To adjust the ratio of a 10 kV cast resin coil, a fitter moves a copper bridge between threaded points on its rear, with the unit dead. We need those points: six in each of three coils, so 5,400 a year.

They are cast into the resin. Measured from the coil's axis, the winding ends at 239 mm, the coil's face is at 264 mm and the bridge's seat must be at 277 mm. A resin boss, 28 mm across at its tip, surrounds each point and ends 1 mm below the seat. A lead, 6 x 3 mm, is brazed to the back, which has to stay 12 mm or more from the winding.

The bridge is 4 mm thick with 11 mm holes. An M10 x 20 bolt with a 2.5 mm spring washer holds each end; at every change one comes out and the other is eased. Liquid resin must not get into the thread from behind. Current is 33.3 A, and 555 A in a short circuit.

With 5,400 a year, this should be one simple turned part. I make it from free-cutting brass bar, 16 mm in diameter and 24 mm long, and nickel-plate it.

The bolt reaches 20 − 4 − 2.5 = 13.5 mm into it, so I tap M10 to 16 mm. The hole is blind: the drill's tip stops about 2.4 mm before the back, which keeps resin out and leaves a solid face for brazing the lead.

The seat stands 1 mm proud of the resin. The bolt then clamps the bridge on brass, and its pull stays in the metal however often the tap is changed. Round an 11 mm hole the contact is π/4 x (16² − 11²) = 106 mm², or 0.3 A/mm², and 5 A/mm² in a short circuit.

A groove, 4 mm wide and only 1 mm deep, anchors it in the resin and leaves 2 mm of wall outside the thread. Knurling resists the spanner. The back ends 14 mm from the winding.

The model, in build123d:

```python
"""Tap insert. z = 0 is the seat, 277 from the coil's axis, and +z points away from the coil."""

from functools import cache
from math import radians, tan
from build123d import *

THREAD_PITCH = {3: 0.5, 4: 0.7, 5: 0.8, 6: 1, 8: 1.25, 10: 1.5, 12: 1.75, 16: 2}
DRILL_POINT = 118
INSERT_GROOVE = (1, 4)
TAP_D = 16
TAP_BACK = 253
TAP_FACE = 277
TAP_M, TAP_THREAD = 10, 16
UNDER = (Align.CENTER, Align.CENTER, Align.MAX)
UP = (0, 0, 1)
RIGHT = (1, 0, 0)
REAR = (0, 1, 0)


def facing(point, way):
    """A place whose z points along way."""
    return Location(Plane(point, x_dir=REAR if way[0] else RIGHT, z_dir=way))


def drill(points, way, d, depth):
    """Holes in the piece being built, from points on a face that looks along way."""
    with Locations(*[facing(p, way) for p in points]):
        Cylinder(d / 2, depth, align=UNDER, mode=Mode.SUBTRACT)


def core_drill(d):
    return round(d - THREAD_PITCH[d] + 0.01, 1)


def point_length(d):
    return d / 2 / tan(radians(DRILL_POINT / 2))


def drill_blind(points, way, d, depth):
    """Holes that end in the drill's point, under their depth."""
    drill(points, way, d, depth)
    with Locations(*[facing(p, way) * Pos(0, 0, -depth) for p in points]):
        Cone(0, d / 2, point_length(d), align=UNDER, mode=Mode.SUBTRACT)


def tap_blind(points, way, d, thread):
    """Blind tapped holes in the piece being built; the drill goes two pitches deeper."""
    drill(points, way, d, thread)
    drill_blind(points, way, core_drill(d), thread + 2 * THREAD_PITCH[d])


def anchor(d, length, groove):
    """The body of what is cast in, under z = 0, grooved against pulling out. Its knurl, against turning, is not drawn."""
    depth, width = groove
    with BuildPart() as body:
        Cylinder(d / 2, length, align=UNDER)
        with BuildSketch(Plane.XZ), Locations((d / 2, -length / 2)):
            Rectangle(2 * depth, width)
        revolve(axis=Axis.Z, mode=Mode.SUBTRACT)
    return body.part


@cache
def make_tap_insert():
    body = anchor(TAP_D, TAP_FACE - TAP_BACK, INSERT_GROOVE)
    with BuildPart() as insert:
        add(body)
        tap_blind([(0, 0, 0)], UP, TAP_M, TAP_THREAD)
    return insert.part


result = make_tap_insert()
```
